Each of the two columns of a welding portal is bolted to the machine's base. This part is the base's side of that joint.

All positions are from the column's centre. The column's foot is a plate, 290 mm across the machine and 450 mm lengthwise. It has eight M20 bolts at ±30 and ±115 mm across, ±180 mm lengthwise, and two 16 mm dowels at ±205 mm on the lengthwise centreline. A 100 mm cable opening goes through its middle. Underneath run two crosswise steel tubes, 150 mm wide, centred at ±100 mm, with a 50 mm gap between them. Cables and an earth wire with an M8 lug arrive in that gap.

The welding force lifts one row of four bolts with up to 8 kN. The column must come off and return to the same place. We need 24 a year.

The tubes below leave no room for nuts, so the threads must be in this part. I use 25 mm S235 plate, which gives an M20 thread ten turns. The load is only about 2 kN per bolt, so the thickness serves the thread and a flat seat rather than strength. The bolt rows also lie close to the tubes' outer sides, so the plate hardly bends.

It is laser-cut to 320 x 470 mm, which leaves a rim of 15 and 10 mm round the column's foot, and is welded to both tubes. The M20 threads open right over the tubes' outer edges, where a tap can't run through once the tubes are on. So they are tapped before welding, and the seams along those edges stop 10 mm short of each thread. The two 16 mm dowel holes are reamed together with the foot once the column is aligned, so it returns to its place.

The 100 mm opening continues the column's cable way. An M8 thread for the earth lug sits 120 mm from the centre, past that opening and over the gap between the tubes, where its screw can be reached from below.

The model, in FreeCAD:

```python
"""Column pad."""

import FreeCAD as App
import Part
from FreeCAD import Vector


def row(count, pitch, middle=0):
    return [middle + (k - (count - 1) / 2) * pitch for k in range(count)]


def grid(xs, ys):
    """Every point of the given coordinates; each is a number or a list."""
    xs, ys = (v if isinstance(v, (list, tuple)) else [v] for v in (xs, ys))
    return [Vector(x, y, 0) for x in xs for y in ys]


EDGE_BREAK = 0.4  # on the cut edges that a hand meets
FLANGE_T = 25
COLUMN_PAD = (320, 470)
COLUMN_WAY = 100
FOOT_BOLTS, FOOT_DOWELS = grid((-115, -30, 30, 115), row(2, 360)), grid(0, row(2, 410))
EARTH_STUD = Vector(120, 0, 0)


def holes(shape, points, d, depth):
    """Plain holes from the points along z; those of 20 and 8 mm are tapped through, M20 and M8."""
    return shape.cut([Part.makeCylinder(d / 2, depth, p) for p in points])


def plate(x, y, t, r):
    """A rectangle with corners of radius r, raised from the XY plane."""
    box = Part.makeBox(x, y, t, Vector(-x / 2, -y / 2, 0))
    corners = [e for e in box.Edges if abs(e.CenterOfMass.z - t / 2) < 0.01]
    return box.makeFillet(r, corners)


def break_edges(shape, size):
    """Chamfers those at which two faces meet square; size 0 leaves the blank as it is cut."""
    if not size:
        return shape
    # the outlines of the top and the bottom; the upright edges are tangent
    square = [e for e in shape.Edges if abs(e.CenterOfMass.z - FLANGE_T / 2) > 0.01]
    return shape.makeChamfer(size, square)


ORIGIN = [Vector()]
edge = EDGE_BREAK

pad = plate(*COLUMN_PAD, FLANGE_T, 15)
pad = break_edges(pad, edge)
pad = holes(pad, FOOT_BOLTS, 20, FLANGE_T)
pad = holes(pad, [EARTH_STUD], 8, FLANGE_T)
pad = holes(pad, FOOT_DOWELS, 16, FLANGE_T)
pad = holes(pad, ORIGIN, COLUMN_WAY, FLANGE_T)

result = pad
Part.show(result)
```
